- Sits under a vial oven and catches what runs out when a vial breaks: up to 6 mL of hot, thin liquid. Splinters are held back above.
- Datum: oven axis, deck surface z = 0.
- The deck is 2 mm thick, with an 8.5 mm hole on the axis for locating. Nothing may reach below it.
- A 6 mm ejector rod hangs above on the axis. Its end moves between z 55 and z 14, with an 11 mm clip round it 3 mm higher. It must stay out of the liquid.
- A cable bushing's rim begins 20 mm from the axis.
- Stays in place. It is emptied and rinsed with solvent from above, through a 12 mm hole on the axis at z 62.
- The oven above runs at 250 °C.
- Quantity: 250 a year.

Volume and the moving rod settle this one. A cup 32 mm across with 2 mm walls is 28 mm wide inside, and 20 mm of height leaves 18 mm of depth. That holds 11 mL, nearly twice a full vial. Six millilitres stand 9.7 mm deep, up to z 11.7, so the rod's end at z 14 stays dry. The rod and its clip dip in below the rim without touching the sides.

The outside stays 4 mm clear of the cable bushing. An 8 mm foot, 2 mm long, drops loosely into the deck's hole and ends flush with the underside. The cup can't slide away, and needs no screw.

I turn it from 6061-T6 bar. Aluminium takes hot drips and solvent, and a cup in one piece has no seam to leak. The floor is bored flat, so a suction tube reaches the last of the liquid.

The part in OpenSCAD (millimetres):

```openscad
// Drip cup. Holds what runs out of a broken vial. Its foot stands loose in the deck; the origin is on the deck.

$fn = 96;

LEAD_IN = 0.5;
PLATE_T = 2;
CUP_D = 32;
CUP_H = 20;
CUP_FOOT = 8;

r = CUP_D / 2;

module cup() {
    rotate_extrude()
        polygon([
            [0, -PLATE_T],
            [CUP_FOOT / 2 - LEAD_IN, -PLATE_T],
            [CUP_FOOT / 2, -PLATE_T + LEAD_IN],
            [CUP_FOOT / 2, 0],
            [r - LEAD_IN, 0],
            [r, LEAD_IN],
            [r, CUP_H - 0.3],
            [r - 0.3, CUP_H],
            [r - 2, CUP_H],
            [r - 2, 2],
            [0, 2]
        ]);
}

cup();
```
